- Foot of a robot arm; 400 a year, IP54. Bears 3920 N m tilt, 2940 N m torque.
- Datum: turning axis at floor; x forward, z up, mm.
- Riser: M16 at (−183,±134), (183,±94); Ø12 pins at (−154,±136).
- Reducer: face z140, Ø176 spigot, nine M12 on Ø142 from 30°, Ø10 pin at R71/10°, grease port (0,76). Turret starts at z193.
- Loose stop wedge: R109–164, z139–176; halt it ±45° from x. Flanks: parallel to its ±25° radii, 25 inside. Its ring: R96–107, z139–149.
- Turret's stop dog and its two buffers sweep R128–162, down to z139. One buffer at a time meets the wedge, at R144, and takes 0.3 kJ in 23 mm. Buffers need access at the far wall.
- Cable tray: z59, three M6 on Ø326.
- Connector plate: 196×148, centred (−288,0,97), leaning 23°, six M5.
- Cable entry: x−122, z76, Ø50; M5 at y±37, z76±22.
- Battery holder: y110, centre (−235,75), Ø42; M3 on Ø54.
- Outlets: M14×1 at x−232 and −200, z138.

Tilt, a deep stop well and a closed connector box call for one stiff, hollow body. I sand cast it in ductile iron round a core, with 1.25° draft and 3 mm on machined faces.

A sideways tilt loads the floor bolts with 3920 / (0.188 + 0.268) = 8.6 kN each on average. They pass through four rounded ears 26 mm high. The drum narrows from 190 to 172 mm radius at its top, z190, leaving 3 mm under the turret.

The well's floor is 12 mm thick. Two cast blocks, R109–123 and 50 mm wide, halt the wedge. At 116 mm mean radius the drive alone presses one with 2940 / 0.116 = 25 kN. A moving arm presses harder: the buffer's mean force is 300 / 0.023 = 13 kN and its peak at least twice that, 26 kN at R144, so a block takes at least 26 × 144 / 116 = 32 kN. Over its 14 × 50 mm root that is 46 MPa in shear, which ductile iron bears. The well's wall is milled to R164 so the wedge can lean on it.

A 12 mm bulkhead carries the cable entry and shuts the box off from the open foot. A window in the far wall gives access to the buffers, and its low sill drains the well.

The model, in FreeCAD:

```python
"""Base."""

import math
import FreeCAD as App
import Part
from FreeCAD import Vector

STOCK = 3  # on every machined face of a casting
DRAFT = math.tan(math.radians(1.25))
LEAD = 0.8  # lead-in chamfer of seats and spigots
ZERO_KEY = 6  # the key by which the axes are set to zero
PITCH = {3: 0.5, 4: 0.7, 5: 0.8, 6: 1, 8: 1.25, 10: 1.5, 12: 1.75}
TAP_DRILL = {3: 2.5, 4: 3.3, 5: 4.2, 6: 5, 8: 6.8, 10: 8.5, 12: 10.2}
CLEARANCE = {3: 3.4, 4: 4.5, 5: 5.5, 6: 6.6, 8: 9, 10: 11, 12: 13.5, 16: 18}
SPOTFACE = {3: 6.5, 4: 8, 5: 10, 6: 11, 8: 15, 10: 18, 12: 20, 16: 30}


def spot(axis, u, v, w):
    """A point at w along the axis; u, v are y, z across "x", x, z across "y", and x, y across "z"."""
    return Vector(*{"x": (w, u, v), "y": (u, w, v), "z": (u, v, w)}[axis])


def polar(r, degrees, centre=(0, 0)):
    return centre[0] + r * math.cos(math.radians(degrees)), centre[1] + r * math.sin(math.radians(degrees))


def ring(d, count, first=0, centre=(0, 0)):
    return tuple(polar(d / 2, first + 360 * k / count, centre) for k in range(count))


def grid(us, vs):
    return tuple((u, v) for u in us for v in vs)


def frame(origin, x, z):
    """The placement with that origin, x direction and z direction."""
    x, z = Vector(*x), Vector(*z)
    return App.Placement(Vector(*origin), App.Rotation(x, z.cross(x), z, "ZXY"))


class Screws:
    """Like screws along one axis: the heads bear at seat, and the tapped holes begin at joint."""

    def __init__(self, axis, places, size, length, seat, joint, kind="ISO4762"):
        self.axis, self.places, self.size = axis, places, size
        self.seat, self.joint = seat, joint
        self.way = 1 if joint > seat else -1
        self.pitch = 1 if kind == "plug" else PITCH.get(size, 2)
        self.core = size - 1 if kind == "plug" else TAP_DRILL.get(size, size - 2)
        self.threaded = seat + self.way * (length + 2 * self.pitch)
        self.drilled = self.threaded + self.way * 2 * self.pitch


class Dowel:
    """A pin across a joint at w; half of it stands in the piece that lies toward way."""

    def __init__(self, axis, place, d, length, w, way):
        self.axis, self.place, self.d, self.w, self.way = axis, place, d, w, way
        self.end = w + way * (length / 2 + 0.5)


SQUEEZED = 1.55
ANCHORS = Screws("z", ((-183, -134), (183, -94), (183, 94), (-183, 134)), 16, 50, 24, 0)
FOOT_EAR, FOOT_HIGH, FOOT_FRONT = 24, 26, 207
LOCATORS = [Dowel("z", (-154, y), 12, 24, 0, 1) for y in (-136, 136)]
MARK_FRONT, MARK_HALF = 191, 22  # the bosses of base and turret that line up when J1 is at zero
GAUGE_SLOT = (-39, 166, 6, 171.5, 40)  # for the zeroing gauge: bearing, height, width, radius of its floor, cutter
BASE_PARTING, BASE_TOP, DRUM_R = 18, 190, (190, 172)
WELL_FLOOR, WELL_UNDER, WELL_R, WELL_FACED = 136, 124, 164, 138  # the well's wall is milled down to that height
WELL_PLUGS = Screws("z", ring(272, 4, 45), 10, 8, WELL_FLOOR, WELL_FLOOR - 0.5, "plug")  # they shut the holes that hold it on the mill
TRAY_TOP = 59
TRAY_T = 1.5
TRAY_SCREWS = Screws("z", ring(326, 3), 6, 12, TRAY_TOP - TRAY_T, TRAY_TOP)
TRAY_LUG_D, TRAY_LUG_HIGH, TRAY_SEAT = 18, 12, 27
BOX_TOP, BOX_HALF, BOX_SLOPE = 176, 109, 23
BOX_BACK = frame((-288, 0, 97), (0, -1, 0), (-math.cos(math.radians(BOX_SLOPE)), 0, math.sin(math.radians(BOX_SLOPE))))  # the sloping back
GASKET_SQUEEZED = 1.6
PANEL_SIZE, PANEL_WINDOW = (196, 148, 5), (164, 116)
PANEL_SCREWS = Screws("z", (*grid((-90, 90), (-40, 40)), (-17.5, -66), (-17.5, 66)), 5, 12, GASKET_SQUEEZED + PANEL_SIZE[2], 0, "ISO7380")
BASE_OUTLETS = Screws("y", ((-232, 138), (-200, 138)), 14, 16, BOX_HALF - 2, BOX_HALF - 2.5, "plug")  # signal and air for the tool, in the far wall of the box
BATTERY_AT = (-235, 75)
BATTERY_FACE = BOX_HALF + 1
BATTERY_PAD = 70
BATTERY_HOLE = 42
HOLDER_FLANGE = (62, 4)
HOLDER_SEAT = BATTERY_FACE + 0.8
BATTERY_SCREWS = Screws("y", ring(54, 4, 45, BATTERY_AT), 3, 12, HOLDER_SEAT + HOLDER_FLANGE[1], BATTERY_FACE)
BULKHEAD, BULKHEAD_WALL, TUNNEL, TUNNEL_WALL = -122, 12, (-70, 70, 40, 120), 8  # shuts the connector box off from the foot and the cable pipe
ENTRY_Z, ENTRY_HOLE, ENTRY_SIZE = 76, 50, (60, 90, 14)
ENTRY_SCREWS = Screws("x", grid((-37, 37), (ENTRY_Z - 22, ENTRY_Z + 22)), 5, 20, BULKHEAD - ENTRY_SIZE[2], BULKHEAD)
EARTH_SCREW = Screws("z", ((0, 0),), 5, 6, -1, 0)  # under each earth lug the metal is left bare
BASE_EARTH = frame((BULKHEAD, 58, 88), (0, 0, 1), (1, 0, 0))
J1_FACE = 140
J1_PILOT = 176
J1_OUT_SCREWS = Screws("z", ring(142, 9, 30), 12, 40, 118, J1_FACE)
J1_DOWEL = Dowel("z", polar(71, 10), 10, 20, J1_FACE, -1)
J1_PORT, J1_PORT_Z, J1_PORT_D, J1_PORT_RING = (0, 76), 126, 8, 16  # grease comes in through the base, under the reducer, and leaves above the gears
J1_INLET, J1_PORT_END = Screws("y", ((J1_PORT[0], J1_PORT_Z),), 10, 8, 179, 178.5, "plug"), J1_PORT[1] - J1_PORT_D / 2
STOP_OVER = 3
BUFFER = (32, 36, 50)
BUFFER_BEARING = 17
STOP_RING_R = (96, 107)
STOP_RING_Z = (139, 149)
WEDGE_BEARING = 25
WEDGE_STEP = (127, 159)
STOP_SWING, STOP_BLOCK = BUFFER_BEARING + WEDGE_BEARING + STOP_OVER, (109, 123)  # degrees each way; a block's inner and outer face
HATCH_Y, HATCH_WINDOW, HATCH_SIZE = 168, 64, (100, 50, 2)  # the buffers are seen and changed through the far wall of the well, which drains under the hatch
HATCH_Z, HATCH_SILL = BASE_TOP - HATCH_SIZE[1] / 2, WELL_FLOOR + 0.2
HATCH_SCREWS = Screws("y", grid((-41, 41), (HATCH_Z - 5,)), 5, 10, HATCH_Y + HATCH_SIZE[2], HATCH_Y, "ISO7380")
J1_ZERO = (-12, DRUM_R[1] + 1, 167, BASE_TOP, BASE_TOP - 10)


def path(corners, closed=False):
    """Lines through (point, radius) corners, each rounded by its radius: two points for a line, three for an arc."""
    parts, ends = [], []
    for k, (p, r) in enumerate(corners):
        if not r:
            ends.append([p])
            continue
        a = (corners[k - 1][0] - p).normalize()
        b = (corners[(k + 1) % len(corners)][0] - p).normalize()
        half = a.getAngle(b) / 2
        ends.append([p + a * (r / math.tan(half)), p + (a + b).normalize() * (r / math.sin(half) - r), p + b * (r / math.tan(half))])
    for k, end in enumerate(ends):
        if len(end) == 3:
            parts.append(end)
        after = ends[(k + 1) % len(ends)]
        if (closed or k + 1 < len(ends)) and (after[0] - end[-1]).Length > 1e-6:
            parts.append([end[-1], after[0]])
    return parts


def curve(points):
    """A line through two points, or an arc through three."""
    return (Part.Arc if len(points) == 3 else Part.LineSegment)(*points).toShape()


def tangents(circles):
    """A taut line led anticlockwise round (u, v, r) circles: the angles at which it meets and leaves each."""
    leave = [math.degrees(math.atan2(b[1] - a[1], b[0] - a[0]) - math.acos((a[2] - b[2]) / math.dist(a[:2], b[:2]))) for a, b in zip(circles, [*circles[1:], circles[0]])]
    return [(leave[k - 1], leave[k - 1] + (leave[k] - leave[k - 1]) % 360) for k in range(len(circles))]


def inset(circles, by):
    return [(u, v, r - by) for u, v, r in circles]


def rounded(u0, u1, v0, v1, r):
    """The four corner circles of a rounded rectangle."""
    return [(u0 + r, v0 + r, r), (u1 - r, v0 + r, r), (u1 - r, v1 - r, r), (u0 + r, v1 - r, r)]


def outline(axis, circles, w=0):
    arcs = [[spot(axis, *polar(r, t, (u, v)), w) for t in (a, (a + b) / 2, b)] for (u, v, r), (a, b) in zip(circles, tangents(circles))]
    return Part.Wire([e for arc, after in zip(arcs, [*arcs[1:], arcs[0]]) for e in (curve(arc), curve([arc[2], after[0]]))])


def slab(axis, circles, w0, w1):
    return Part.Face(outline(axis, circles, w0)).extrude(spot(axis, 0, 0, w1 - w0))


def moulded(circles, edge):
    """An upright body with that outline, whose edge has the profile [(inset, z, corner radius), ...]."""
    parts = path([(Vector(e[0], e[1], 0), e[2] if len(e) > 2 else 0) for e in edge])
    parts = [part for part in parts if abs(part[0].y - part[-1].y) > 1e-6]
    faces = [Part.Face(outline("z", inset(circles, p.x), p.y)) for p in (parts[0][0], parts[-1][-1])]
    for (u, v, r), after, (a, b) in zip(circles, [*circles[1:], circles[0]], tangents(circles)):
        run = Vector(*polar(after[2], b, after[:2]), 0) - Vector(*polar(r, b, (u, v)), 0)
        for part in parts:
            first, last = (curve([Vector(*polar(r - p.x, t, (u, v)), p.y) for p in part]) for t in (a, b))
            faces += [first.revolve(Vector(u, v, 0), Vector(0, 0, 1), b - a), last.extrude(run)]
    shell = Part.makeShell(faces)
    shell.sewShape()
    return Part.makeSolid(shell)


def drafted(z0, z1, r, parting):
    """The edge of a cast body from z0 to z1: widest at the parting, with the edge radius r at z1."""
    a, b = abs(z0 - parting) * DRAFT, abs(z1 - parting) * DRAFT
    middle = [(0, parting)] if (z0 - parting) * (z1 - parting) < 0 else []
    return [(a, z0), *middle, (b, z1, r), (b + r + 1, z1)]


def turned(axis, profile, centre=(0, 0), seam=90):
    """A solid of revolution from [(radius, w, corner radius), ...]."""
    corners = [(spot(axis, *polar(p[0], seam, centre), p[1]), p[2] if len(p) > 2 else 0) for p in profile]
    face = Part.Face(Part.Wire([curve(part) for part in path(corners, closed=True)]))
    return face.revolve(spot(axis, *centre, 0), spot(axis, 0, 0, 1), 360)


def rod(axis, d, w0, w1, centre=(0, 0)):
    return turned(axis, [(0, w0), (d / 2, w0), (d / 2, w1), (0, w1)], centre)


def block(x0, x1, y0, y1, z0, z1):
    return Part.makeBox(x1 - x0, y1 - y0, z1 - z0, Vector(x0, y0, z0))


def united(*solids):
    whole = solids[0]
    for s in solids[1:]:
        whole = whole.fuse(s).removeSplitter()
    return whole


def blended(body, other, r):
    """Joins the other to the body, with a fillet where they meet."""
    whole = united(body, other)
    old = Part.makeCompound(body.Edges + other.Edges)
    seams = []
    for e in whole.Edges:
        middle = Part.Vertex(e.valueAt((e.FirstParameter + e.LastParameter) / 2))
        if old.distToShape(middle)[0] > 1e-3:
            seams.append(e)
    return whole.makeFillet(r, seams)


def seat(axis, d, mouth, floor):
    """A round seat with its lead-in."""
    out, r = math.copysign(1, mouth - floor), d / 2
    return turned(axis, [(0, floor), (r, floor), (r, mouth - out * LEAD), (r + LEAD, mouth), (0, mouth)], seam=45)


def blind(axis, place, start, d, end, core, deep, point=140):
    """A hole of size d to end, whose drill went on to deep and left its point."""
    return turned(axis, [(0, start), (d / 2, start), (d / 2, end), (core / 2, end), (core / 2, deep), (0, deep + math.copysign(core / 2 / math.tan(math.radians(point / 2)), deep - start))], place)


def tapped(screws, through=None, face=App.Placement()):
    """Tapped holes: blind ones to suit the screws, or through a wall that ends at that level. face: the frame in which they are given."""
    s = screws
    threaded, deep = (s.threaded, s.drilled) if through is None else (through + s.way * 2 * s.pitch, through + s.way * 4 * s.pitch)
    return [blind(s.axis, p, s.joint - s.way, s.size, threaded, s.core, deep).transformed(face.toMatrix()) for p in s.places]


def drilled(screws, sunk):
    """Clearance holes, counterbored from the level sunk."""
    s, r, head = screws, CLEARANCE[screws.size] / 2, SPOTFACE[screws.size] / 2
    return [turned(s.axis, [(0, s.joint + s.way), (r, s.joint + s.way), (r, s.seat), (head, s.seat), (head, sunk), (0, sunk)], p) for p in s.places]


def reamed(pin):
    return blind(pin.axis, pin.place, pin.w - pin.way, pin.d, pin.end, round(pin.d - 0.2, 1), pin.end + pin.way)


def notched(bearing, rim, floor, mouth, bottom):
    """Half of a zero mark: a slot along the bearing from the radius rim in to floor, sunk in a face from mouth to bottom. A key enters both halves only at zero."""
    ends = [polar(r, bearing) for r in (rim + ZERO_KEY, floor + ZERO_KEY / 2)]
    return slab("z", [(*p, ZERO_KEY / 2) for p in ends], mouth + math.copysign(1, mouth - bottom), bottom)


def panel_frame(solid):
    return solid.transformed(BOX_BACK.toMatrix())


def connector_box(wall):
    """The box behind the drum, or the room in it."""
    back = BOX_BACK.multVec(Vector(0, 0, STOCK - 2 * wall))
    levels = [(z, BOX_HALF - wall - (z - BASE_PARTING) * DRAFT, back.x + (z - back.z) * math.tan(math.radians(BOX_SLOPE))) for z in (BASE_PARTING + wall, BOX_TOP - wall)]
    wires = [Part.makePolygon([Vector(x, -y, z), Vector(-110, -y, z), Vector(-110, y, z), Vector(x, y, z), Vector(x, -y, z)]) for z, y, x in levels]
    box = Part.makeLoft(wires, True, True)
    return box.makeFillet(12 - wall, [e for e in box.Edges if e.CenterOfMass.z > levels[0][0] + 1 and e.CenterOfMass.x < -111])


def base_drum():
    return turned("z", [(0, -STOCK), (DRUM_R[0] - 21 * DRAFT, -STOCK), (DRUM_R[0], BASE_PARTING), (DRUM_R[0] - 2, 62, 200), (DRUM_R[1], BASE_TOP, 3), (0, BASE_TOP)])


def stop_block(side):
    """It stands where the flank of the wedge lies at the end of its swing."""
    half = BUFFER[2] / 2
    body = moulded(rounded(*STOP_BLOCK, -half, half, 3), drafted(WELL_FLOOR - 1, WEDGE_STEP[1], 1, STOP_RING_Z[0]))
    return body.rotated(Vector(0, 0, 0), Vector(0, 0, 1), side * (STOP_SWING + WEDGE_BEARING))


def base_casting():
    """The piece as it leaves the sand: its outer shape, less the rooms that cores leave in it."""
    foot = moulded([(x + STOCK * (x > 0), y, FOOT_EAR) for x, y in ANCHORS.places], drafted(-STOCK, FOOT_HIGH, 3, BASE_PARTING))
    boss = moulded(rounded(166, MARK_FRONT, -MARK_HALF - 3, MARK_HALF + 3, 8), drafted(BASE_PARTING, BASE_TOP - 1, 2, BASE_PARTING))
    track = STOP_RING_Z[0] + STOCK
    well = turned("z", [(0, 147), (99, 147, 2), (99.5, track, 2), (105.5, track, 2), (106.5, WELL_FLOOR, 2), (WELL_R - STOCK, WELL_FLOOR, 6), (WELL_R - 1.5, 200), (0, 200)])
    well = well.cut([stop_block(-1), stop_block(1)])
    x, z = BATTERY_AT
    pad = moulded(rounded(x - BATTERY_PAD / 2, x + BATTERY_PAD / 2, BOX_HALF - 14, BATTERY_FACE + STOCK + 1, 7), drafted(BASE_PARTING, z + BATTERY_PAD / 2, 3, BASE_PARTING))
    outer = united(blended(blended(base_drum(), foot, 6), boss, 5), connector_box(0), pad).cut(well)
    under = turned("z", [(0, -10), (179, -10), (178, 60, 190), (169, WELL_UNDER, 8), (94, WELL_UNDER, 5), (90, 115, 3), (50, 115, 3), (50, 155), (0, 155)])
    window = slab("z", rounded(-PANEL_WINDOW[0] / 2, PANEL_WINDOW[0] / 2, -PANEL_WINDOW[1] / 2, PANEL_WINDOW[1] / 2, 8), -20, 10)
    tunnel = rounded(*TUNNEL, 8)
    lugs = [slab("z", [(u, v, TRAY_LUG_D / 2), (1.2 * u, 1.2 * v, TRAY_LUG_D / 2)], TRAY_TOP - STOCK, TRAY_TOP + TRAY_LUG_HIGH) for u, v in TRAY_SCREWS.places]
    under = under.cut([slab("x", inset(tunnel, -TUNNEL_WALL), -200, BULKHEAD + BULKHEAD_WALL), rod("y", 21, 84, 200, J1_INLET.places[0]), *lugs])
    rooms = united(
        under,
        rod("x", ENTRY_HOLE, BULKHEAD - 5, BULKHEAD + 20, (0, ENTRY_Z)),
        slab("x", tunnel, -215, BULKHEAD),
        connector_box(8).cut(base_drum()),
        panel_frame(window),
        rod("y", BATTERY_HOLE, BOX_HALF - 20, BATTERY_FACE + 10, BATTERY_AT),
    )
    return outer.cut(rooms).removeSplitter()


def washer(bore, d, z, thick):
    return turned("z", [(bore / 2, z), (d / 2, z), (d / 2, z + thick), (bore / 2, z + thick)])


bearing, z, wide, floor, cutter = GAUGE_SLOT
base = base_casting()
for tools in (
    [block(-250, 250, -200, 200, -10, 0), block(FOOT_FRONT, 250, -200, 200, -10, 40), panel_frame(block(-130, 130, -100, 100, 0, 10))],
    drilled(ANCHORS, FOOT_HIGH + 8),
    tapped(WELL_PLUGS, WELL_UNDER),
    [rod("z", TRAY_SEAT, 0, TRAY_TOP, p) for p in TRAY_SCREWS.places],
    tapped(TRAY_SCREWS, TRAY_TOP + TRAY_LUG_HIGH),
    [washer(2 * WELL_R - 40, 2 * WELL_R, WELL_FACED, BASE_TOP)],
    [reamed(pin) for pin in LOCATORS],
    [rod("z", cutter, z, z + wide, polar(floor + cutter / 2, bearing))],
    [rod("z", 200, J1_FACE + 4, J1_FACE + 4 + 5 * STOCK)],
    [seat("z", J1_PILOT, J1_FACE + 4, J1_FACE)],
    drilled(J1_OUT_SCREWS, 110),
    [reamed(J1_DOWEL)],
    [washer(2 * STOP_RING_R[0], 2 * STOP_RING_R[1] + 2, STOP_RING_Z[0], 12)],
    [notched(*J1_ZERO)],
    [rod("z", J1_PORT_RING, J1_FACE - SQUEEZED, J1_FACE, J1_PORT)],
    [rod("z", J1_PORT_D, J1_PORT_Z, J1_FACE, J1_PORT), blind("y", J1_INLET.places[0], DRUM_R[0], J1_INLET.size, J1_INLET.threaded, J1_INLET.core, J1_PORT_END)],
    [block(-80, 80, HATCH_Y, 200, HATCH_SILL, 200), block(-HATCH_WINDOW / 2, HATCH_WINDOW / 2, WELL_R - 20, 200, HATCH_SILL, 200)],
    tapped(HATCH_SCREWS, HATCH_Y - 11),
    [block(BATTERY_AT[0] - BATTERY_PAD / 2, BATTERY_AT[0] + BATTERY_PAD / 2, BATTERY_FACE, BATTERY_FACE + 10, BATTERY_AT[1] - BATTERY_PAD / 2, BOX_TOP)],
    tapped(BATTERY_SCREWS, BATTERY_FACE - 11),
    tapped(BASE_OUTLETS, BOX_HALF - 12),
    tapped(PANEL_SCREWS, face=BOX_BACK),
    tapped(ENTRY_SCREWS),
    tapped(EARTH_SCREW, face=BASE_EARTH),
):
    base = base.cut(tools)

result = base.removeSplitter()
Part.show(result)
```
